- Houses the circuit board that drives a boat's doors, lift and rudder, and keeps bilge water off it (IP67 wanted).
- Datum: middle of the box, on the flat metal plate it stands on.
- Board: 140 x 204 x 1.6 mm, six M3 fixings at 62 mm to each side and at 0 and 64 mm fore and aft. Its connectors stand 13 mm high in two rows of six, 110 mm apart, at 32 mm pitch.
- Twelve leads leave through M16 panel sockets, each beside its connector. Sockets reach 8 mm inward and have 18 mm collars; elbow plugs stand about 29 mm outside.
- Lid: flat metal on a rubber gasket.
- Room: 330 mm across, plugs included; 194 mm up to the floor above.
- Heat: under 5 W.
- 10 a year.

Ten boxes with twelve side holes, inner posts and lid bosses would not repay a mould. Printed PA12 makes it all in one piece, and paint closes the surface.

The box is 186 x 236 x 62 mm with 4 mm walls and floor. That leaves 19 mm beside the board, enough for the sockets' 8 mm backs. With plugs it is about 244 mm wide.

The board stands 12 mm above the base on six posts, which take brass inserts. Its connectors then end at 26.6 mm. The socket holes are centred at 46 mm, so their collars begin at 37 mm and pass above.

Six lid bosses sit at the corners and mid-sides. The middle ones fit between sockets 32 mm apart, so the gasket is pressed there too. The floor runs out 20 mm at each end as ears with four 5.5 mm holes, outside the seal. The seal itself still needs a dip test.

The model, in build123d:

```python
"""Drive box."""

import math
from build123d import *

EAR = 20
EAR_T = 4
BOX = (186, 236, 62)
BOX_WALL = 4
SOCKET_D = 16
SOCKET_Z = 46
BOARD_Z = 12
BOARD_SCREWS = [(x, y) for x in (-62, 62) for y in (-64, 0, 64)]  # one beside each socket
PLUG_ROWS = 110
PLUG_PITCH = 32
PLUGS = ("24 V", "lift", "port door 1", "port door 2", "rudder", "lift ends",  # port row, from the bow
         "12 V", "computer", "starboard door 1", "starboard door 2", "thrusters", "stop")
LOW = (Align.CENTER, Align.CENTER, Align.MIN)


def drill(holes):
    """Cuts holes (place, direction into the piece, diameter, depth) from the part that is being built."""
    add([Solid.make_cylinder(d / 2, depth + 3, Plane(Vector(at) - Vector(way) * 3, z_dir=way)) for at, way, d, depth in holes], mode=Mode.SUBTRACT)


def grid(across, along):
    return list(dict.fromkeys((a * across / 2, b * along / 2) for a in (-1, 1) for b in (-1, 1)))


def plate(width, length, thickness, holes, d, corner=6):
    with BuildPart() as part:
        with BuildSketch():
            RectangleRounded(width, length, corner)
            with Locations(*holes):
                Circle(d / 2, mode=Mode.SUBTRACT)
        extrude(amount=thickness)
    return part.part


CLEAR = {3: 3.4, 4: 4.5, 5: 5.5, 6: 6.6, 8: 9, 10: 11, 12: 13.5}
BOX_SCREWS = grid(100, BOX[1] + EAR)
BOX_LID_SCREWS = [(x, y) for x in (7 - BOX[0] / 2, BOX[0] / 2 - 7) for y in (7 - BOX[1] / 2, 0, BOX[1] / 2 - 7)]
PLUG_AT = {name: (PLUG_ROWS / 2 * (1 - k // 6 * 2), (k % 6 - 2.5) * PLUG_PITCH) for k, name in enumerate(PLUGS)}


def box_rim():
    with BuildSketch() as rim:
        RectangleRounded(*BOX[:2], 7)
        RectangleRounded(BOX[0] - 2 * BOX_WALL, BOX[1] - 2 * BOX_WALL, 3, mode=Mode.SUBTRACT)
        with Locations(*BOX_LID_SCREWS):
            Circle(6.5)
    return rim.sketch


def socket_seat(name):
    """On the inner face of the box's side wall, beside that socket of the board; z points out and x up."""
    x, y = PLUG_AT[name]
    return Plane((math.copysign(BOX[0] / 2 - BOX_WALL, x), y, SOCKET_Z), (0, 0, 1), (x, 0, 0))


with BuildPart() as box:
    add(plate(BOX[0], BOX[1] + 2 * EAR, EAR_T, BOX_SCREWS, CLEAR[5], 7))
    extrude(box_rim(), BOX[2])
    with Locations(*BOARD_SCREWS):
        Cylinder(4.5, BOARD_Z, align=LOW)
    drill([((x, y, BOARD_Z), (0, 0, -1), 4, 9.5) for x, y in BOARD_SCREWS])  # for heat-set inserts
    drill([((x, y, BOX[2]), (0, 0, -1), 5, 12) for x, y in BOX_LID_SCREWS])
    drill([(socket_seat(name).origin, socket_seat(name).z_dir, SOCKET_D + 0.4, BOX_WALL + 1) for name in PLUGS])

result = box.part
```
